A 42 mm mandrel lies inside a pipe while it is being rolled from painted strip, and this part holds it from above through the shell's open seam, which narrows there to about 17 mm, and to about 8.6 mm within the next 70 mm downstream. Measured from the pipe's axis and the mandrel's upstream end, the mandrel has a slot 8.2 mm wide, 81 mm long and 10 mm deep below the axis, crossed on the axis by 8 mm pins at 18 and 58 mm; the support above has an upright face 4 mm to one side of the axis, with M10 threads 12.5 mm from the end and 95 and 125 mm up. A seized wheel may pull the mandrel downstream with 500 N, fitters must be able to slide mandrel and hanger 70 mm downstream once the screws are out, and we build 20 a year.

The strip's edges pass on both sides, so the hanger has to be thin. An 8 mm plate leaves about 4 mm to each edge and 0.1 mm to each wall of the mandrel's slot. It is laser cut from C45 ground to 8 mm, since plate as rolled can be some tenths thicker and would not enter the slot. It is blackened, and the two pin holes are reamed to 8 mm so that the mandrel has no slack.

The lower edge ends 9.5 mm below the axis, 0.5 mm short of the slot's floor. The pins therefore set the mandrel's height. The plate is 76 mm wide there, with 14 mm of steel beyond each pin, and tapers to 30 mm at the top.

At the lower screw hole the plate is about 51 mm wide. The pull bends it there with 500 N × 95 mm = 47.5 N m, or about 20 MPa beside the 11 mm hole. The plate lies flat against one side of its support, so the support does not block it when it slides downstream. At the end of the 70 mm the seam leaves it only (8.6 − 8) / 2 = 0.3 mm to each edge, so it must not be made thicker.

The model, in build123d:

```python
"""Mandrel hanger."""

from build123d import *

PIPE_Z = 260
STAND_T = 25
GALLOWS_H = 400
GALLOWS_HOLES_Z = (355, 385)
HANGER_T = 8
HANGER_W = 76
HANGER_PINS_Y = (-18, -58)
CLEAR = {3: 3.4, 4: 4.5, 5: 5.5, 6: 6.6, 8: 9, 10: 11, 12: 13.5, 16: 17.5}
X = Vector(1, 0, 0)
Y = Vector(0, 1, 0)
CUT = Mode.SUBTRACT
BASE = (Align.CENTER, Align.CENTER, Align.MIN)


def both(size):
    return (-size / 2, size / 2)


def boss(starts, way, d, length, mode=Mode.ADD):
    with Locations(*[Plane(p, z_dir=way) for p in starts]):
        Cylinder(d / 2, length, align=BASE, mode=mode)


def drill(starts, way, d, depth, counterbore=None, pointed=False):
    boss(starts, way, d, depth, CUT)
    if counterbore:
        boss(starts, way, *counterbore, CUT)
    if pointed:  # a drill point of 140 degrees
        with Locations(*[Plane(Vector(p) + way * depth, z_dir=way) for p in starts]):
            Cone(d / 2, 0, 0.18 * d, align=BASE, mode=CUT)


def sketch_of(points, plane):
    """A closed outline. (u, v) is a corner, (u, v, r) a rounded one, (u, v, "arc") a point on an arc between its neighbours."""
    with BuildSketch(plane) as sketch:
        with BuildLine():
            for k, p in enumerate(points):
                q, after = points[(k + 1) % len(points)], points[(k + 2) % len(points)]
                if q[-1] == "arc":
                    ThreePointArc(p[:2], q[:2], after[:2])
                elif p[-1] != "arc":
                    Line(p[:2], q[:2])
        make_face()
        for p in points:
            if len(p) == 3 and p[2] != "arc":
                fillet(sketch.vertices().sort_by_distance(p[:2])[0], p[2])
    return sketch.sketch


def across(way, start):
    """The sketch plane square to an axis: (y, z) across X, (x, z) across Y, (x, y) across Z."""
    return Plane.YZ.offset(start) if way == X else Plane.XZ.offset(-start) if way == Y else Plane.XY.offset(start)


def prism(points, way, span, mode=Mode.ADD):
    extrude(sketch_of(points, across(way, span[0])), amount=span[1] - span[0], dir=way, mode=mode)


HANGER_FLOOR = -10

low, top = HANGER_FLOOR + 0.5, GALLOWS_H - PIPE_Z
with BuildPart() as hanger:
    prism([(0, low, 1), (0, top, 2), (-30, top, 4), (-HANGER_W, 40, 10), (-HANGER_W, low, 1)], X, both(HANGER_T))
    drill([(-HANGER_T / 2, -STAND_T / 2, z - PIPE_Z) for z in GALLOWS_HOLES_Z], X, CLEAR[10], HANGER_T)
    drill([(-HANGER_T / 2, y, 0) for y in HANGER_PINS_Y], X, 8, HANGER_T)

result = hanger.part
```
